Oil caught by the mist filter of a vacuum pump has to get back to the pumping chamber, which sucks it through a short external line. That line is yours.

It joins two brass banjo eyes in one upright plane across the pump's rear end. Taking the rotor axis as datum, y horizontal and z up, the eyes are centred at (−113, −21) on the tank and (−19, −27) on the rear plate. Each can be swung about its bolt before tightening. Its solder socket takes 6 mm tube, which stops 10 mm from the eye's centre and is covered for 8 mm.

Tank and plate are separate castings with a gasket between, so the distance between eyes varies a little. Behind the line, at (−42, −19.6), is a socket screw with a 10 mm head that must come out with the line in place.

Inside is suction or sump pressure, at most 0.16 MPa of difference, with oil near 80 °C. 3,000 a year.

A straight tube between the eyes would be shortest, but wrong twice. It would cover the lower 2 mm of the screw's head, and it could not follow a change in distance without forcing the soldered joints.

So the line has one knee, with its corner at (−66, −42), some 18 mm below the straight line. The tube then passes about 6 mm under the screw's head, and the knee opens or closes slightly when the castings are off their places. Everything lies in one plane, so one bend of about 42° makes the part.

The tube is copper, 6 mm with a 1 mm wall. It solders readily to the brass eyes and is soft enough to give at the knee. Pressure asks little of it: 0.16 × 3 / 1 = 0.5 MPa. The bend radius is 12 mm, twice the diameter, which keeps the tube round. About 35 mm stays straight on each side, well over the 8 mm that a socket covers.

The model, in FreeCAD:

```python
"""Return line. It lies flat along the pump's end; the knee gives when the ports are off their places."""

import math

import FreeCAD as App
import Part
from FreeCAD import Vector

RETURN_PORT = (-19, -27)
PARTING = -113
COVER_PAD = 61
RETURN = (COVER_PAD, PARTING, -21)
TUBE_D = 6
TUBE_WALL = 1
TUBE_BEND = 12
BANJO_T, BANJO_SEAT, BANJO_RING = 8, 10, (12, 8.2, 1)  # DIN 7642 eye and DIN 7603 ring for M8 x 1
RETURN_X = COVER_PAD + BANJO_RING[2] + BANJO_T / 2
BANJOS, RETURN_KNEE = [Vector(RETURN_X, *at) for at in (RETURN[1:], RETURN_PORT)], Vector(RETURN_X, -66, -42)


def piped(path):
    first = path.OrderedEdges[0]
    at = first.valueAt(first.FirstParameter)
    along = first.tangentAt(first.FirstParameter)
    outer, inner = [
        path.makePipeShell([Part.Wire([Part.makeCircle(radius, at, along)])], True, False)
        for radius in (TUBE_D / 2, TUBE_D / 2 - TUBE_WALL)
    ]
    return outer.cut(inner)


def return_ends():
    return [eye + (RETURN_KNEE - eye).normalize() * BANJO_SEAT for eye in BANJOS]


start, end = return_ends()
to_start = (start - RETURN_KNEE).normalize()
to_end = (end - RETURN_KNEE).normalize()
half_angle = to_start.getAngle(to_end) / 2
setback = TUBE_BEND / math.tan(half_angle)
bend_start = RETURN_KNEE + to_start * setback
bend_end = RETURN_KNEE + to_end * setback
bend_middle = RETURN_KNEE + (to_start + to_end).normalize() * (TUBE_BEND / math.sin(half_angle) - TUBE_BEND)

path = Part.Wire([
    Part.LineSegment(start, bend_start).toShape(),
    Part.Arc(bend_start, bend_middle, bend_end).toShape(),
    Part.LineSegment(bend_end, end).toShape(),
])

result = piped(path)
Part.show(result)
```
